Three upright rods hang from the carriage of a small air lift. Can one part serve all three? Heights count down from the rods' seats in the carriage, with the lift at the bottom; it rises 21 mm.

The middle rod ends in a piston, whose seat is 91 mm down, and passes an O-ring and a PTFE-lined bush. The two outer rods slide in pairs of the same 16 mm bushes, which run dry between 4 and 57 mm down, and each holds a spring seat at its lower end. The bushes ask for a hard, ground f7 surface. Carriage, piston and spring seats are all drilled for M8 screws that enter the rods by 11 to 15 mm. The middle rod pushes with up to 1,870 N; an off-centre pallet tilts the carriage with 15 N m. 600 a year.

One part can, if its length suits both jobs. The piston fixes 91 mm. The outer rods must still fill their lower bushes when the lift is up, which takes 57 + 21 = 78 mm, so 91 mm leaves 13 mm to spare.

Hardened and ground shafting of 16 mm is sold in f7, ready for dry bushes. It only needs sawing, facing, chamfering and tapping, so no surface that runs is machined here. The ends must be faced square to the rod, because they set the outer rods upright: 0.1 mm out of square across the 14.4 mm face would lean a rod by 0.4 mm at the foot of its bushes, and it would bind.

Both ends are alike: an M8 thread, 17 mm deep, takes the longest of the screws, and a 0.8 mm chamfer leads the rod through bush and O-ring without cutting the seal. Being symmetrical, it can't be fitted the wrong way round.

The load is modest. At a tapped end 151 mm² of steel remain, so the piston's push gives 1,870 / 151 = 12 MPa. If one rod took the whole tilt, it would see about 40 MPa there.

CAD program (FreeCAD, mm):

```python
"""Lift rod. Piston rod and guide rods are the same piece, of ground shafting 16 f7. Its lower end lies on z = 0, and the end in the carriage on z = 91"""

import FreeCAD as App
import Part
from FreeCAD import Vector

RUNNING = 0.025  # shafts are f7 where they run in wrapped bushes to ISO 3547
ROD_D = 16
ROD_L = 91
ROD_TAP = 17
THREAD = {4: 0.7, 5: 0.8, 6: 1, 8: 1.25}
UP = Vector(0, 0, 1)
DOWN = Vector(0, 0, -1)


def drilled(d, depth):
    """The room of a blind hole below z = 0, with the drill's point."""
    hole = Part.makeCylinder(d / 2, depth, Vector(0, 0, 0), DOWN)
    point = Part.makeCone(d / 2, 0, 0.3 * d, Vector(0, 0, -depth), DOWN)
    return hole.fuse(point)


def tap_drill_depth(d, depth):
    return depth + 1.6 * THREAD[d]


def tapped(d, depth):
    """The room of a blind thread below z = 0, with its tap drill."""
    hole = drilled(d - THREAD[d], tap_drill_depth(d, depth))
    thread = Part.makeCylinder(d / 2, depth, Vector(0, 0, 0), DOWN)
    return hole.fuse(thread).removeSplitter()


def facing(point, way):
    """A place whose z axis points along way."""
    return App.Placement(point, App.Rotation(Vector(0, 0, 1), way))


LEAD_IN = 0.8

rod = Part.makeCylinder((ROD_D - RUNNING) / 2, ROD_L)
rod = rod.makeChamfer(LEAD_IN, [e for e in rod.Edges if isinstance(e.Curve, Part.Circle)])
for place in (facing(Vector(0, 0, 0), DOWN), facing(Vector(0, 0, ROD_L), UP)):
    rod = rod.cut(tapped(8, ROD_TAP).transformed(place.toMatrix()))

result = rod.removeSplitter()
Part.show(result)
```
